This part carries a hand's pull from a nylon tab into a cable plug and lifts the latch there. Datum, mm: x forward from the plug's stop face, z up from its underside, y from the centre.

- The tab is moulded round the rear end, behind x -9.5 and down to z -1.2. A Ø7.2 cable boot runs through the middle, axis z 4.5.
- Two channels lead in, y 3.5 to 4.25 each side, floor z 0.8. Their roof is z 3.35 back to front until x -3.4, then 5.55. The step is the travel stop.
- The latch turns 14° about x -1.5, z -0.2. Its Ø1 pegs rest at x 3.9, z 3.5, reaching y ±4.6. At rest they must be locked down.
- Return springs, Ø2.4 outside and Ø1.8 inside, run forward from fixed seats at x 7.5, y ±3.85, z 2.15. They are 7.7 long at rest and 5.0 pulled, giving 3.4 N each.

Travel is 2.7, the hardest pull 50 N. Yearly need: 200,000.

Two narrow channels and a cable between them call for a U: two blades joined by a web under the boot. I stamp it from 0.4 mm 301 spring steel in a progressive die. The 1.6 inside bends are four thicknesses.

In the low part of the channel each blade is 2.35 high. Its shoulder meets the step after 2.7 of travel, above the blade's middle, so bending governs: 25 x 2.35 / 0.37 = 159 MPa at 50 N. I estimate a local peak of 570 MPa, against a yield of 965.

The cam slot is 1.2 high for the 1.0 peg. Its level roof holds the peg down at rest; after 0.94 of travel, play included, a 60° ramp lifts it. The slot opens at the blade's top edge, where the pegs enter.

Further forward, a window open below holds the spring on a 1.5 high prong. Its front edge, at x 15.2, compresses the spring as the blade moves back. At the rear, a 0.8 hole and a step in each blade key the nylon.

The model, in CadQuery:

```python
"""Slider."""

import math
import cadquery as cq

CORNER_R = 0.3
PLAY = 0.1
RUN = 0.2
WALL = 0.8
CLAMP_X = (-5.6, -3.4)
PEG_X = 3.9
PEG_Z = 3.5
PEG_D = 1.0
STROKE = 2.7
SLIDER_T, WEB_R, WEB_X, BLADE_Y, BLADE_H, BLADE_TOP, BLADE_TIP = 0.4, 1.6, (-13.6, -11.6), 3.65, 3.2, 5.4, 16.2
CAM_W, DWELL, RAMP_ANGLE = 1.2, 0.8, 60  # cam slot: its level part locks the tooth out, its ramp draws it in
SPRING_X = (7.5, 15.2)
SPRING_Z = 2.15
SPRING_D = 2.4
PRONG_L = 3.4
PRONG_H = 1.5
KEY_HOLE_D, KEY_HOLE, KEY_STEP = 0.8, (-10.6, 2.0), (-11.9, 2.3)  # a hole and a step, as (x, z), key each blade in the nylon
TAB_LOW = -1.2
BOTH = (1, -1)


def blade_outline():
    """One blade of the slider as (x, z), from the web's front round to its rear: spring window with its prong, cam slot, stop."""
    root, low, stop = TAB_LOW + WEB_R + SLIDER_T, WALL + PLAY / 2, CLAMP_X[1] + STROKE
    rear, front, lintel = SPRING_X[0] - CORNER_R, SPRING_X[1], SPRING_Z + SPRING_D / 2 + RUN
    over, under = (SPRING_Z + side * PRONG_H / 2 for side in BOTH)
    window = [(rear, low), (rear, lintel), (front, lintel), (front, over), (front - PRONG_L, over), (front - PRONG_L, under), (front, under), (front, low)]
    roof, slope = PEG_Z + PEG_D / 2 + PLAY / 2, math.tan(math.radians(RAMP_ANGLE))
    floor, end = roof - CAM_W, PEG_X - PEG_D / 2 - CORNER_R
    ramp, hook = (PEG_X + DWELL + side * CAM_W / 2 * math.tan(math.radians(RAMP_ANGLE / 2)) for side in BOTH)
    slot = [(ramp + (BLADE_TOP - floor) / slope, BLADE_TOP), (ramp, floor), (end, floor), (end, roof), (hook, roof), (hook + (BLADE_TOP - roof) / slope, BLADE_TOP)]
    return [(WEB_X[1], root), (WEB_X[1], low), *window, (BLADE_TIP, low), (BLADE_TIP, BLADE_TOP), *slot,
            (stop, BLADE_TOP), (stop, BLADE_H), (KEY_STEP[0], BLADE_H), KEY_STEP, (WEB_X[0], KEY_STEP[1]), (WEB_X[0], root)]


# A web in the pull tab, and two blades that work the latch and carry the springs
outer, root = BLADE_Y + SLIDER_T, TAB_LOW + WEB_R + SLIDER_T
flat = BLADE_Y - WEB_R
web = (
    cq.Workplane("YZ", origin=(WEB_X[0], 0, 0))
    .moveTo(-outer, root)
    .radiusArc((-flat, TAB_LOW), -(WEB_R + SLIDER_T))
    .lineTo(flat, TAB_LOW)
    .radiusArc((outer, root), -(WEB_R + SLIDER_T))
    .lineTo(BLADE_Y, root)
    .radiusArc((flat, TAB_LOW + SLIDER_T), WEB_R)
    .lineTo(-flat, TAB_LOW + SLIDER_T)
    .radiusArc((-BLADE_Y, root), WEB_R)
    .close()
    .extrude(WEB_X[1] - WEB_X[0])
)
blade = (
    cq.Workplane("XZ", origin=(0, -BLADE_Y, 0))
    .polyline(blade_outline())
    .close()
    .extrude(SLIDER_T)
    .edges("|Y")
    .filter(lambda e: all(abs(e.Center().x - x) > PLAY for x in WEB_X))
    .fillet(SLIDER_T / 2)
    .moveTo(*KEY_HOLE)
    .circle(KEY_HOLE_D / 2)
    .cutThruAll()
)

result = web.union(blade).union(blade.mirror("XZ"))
```
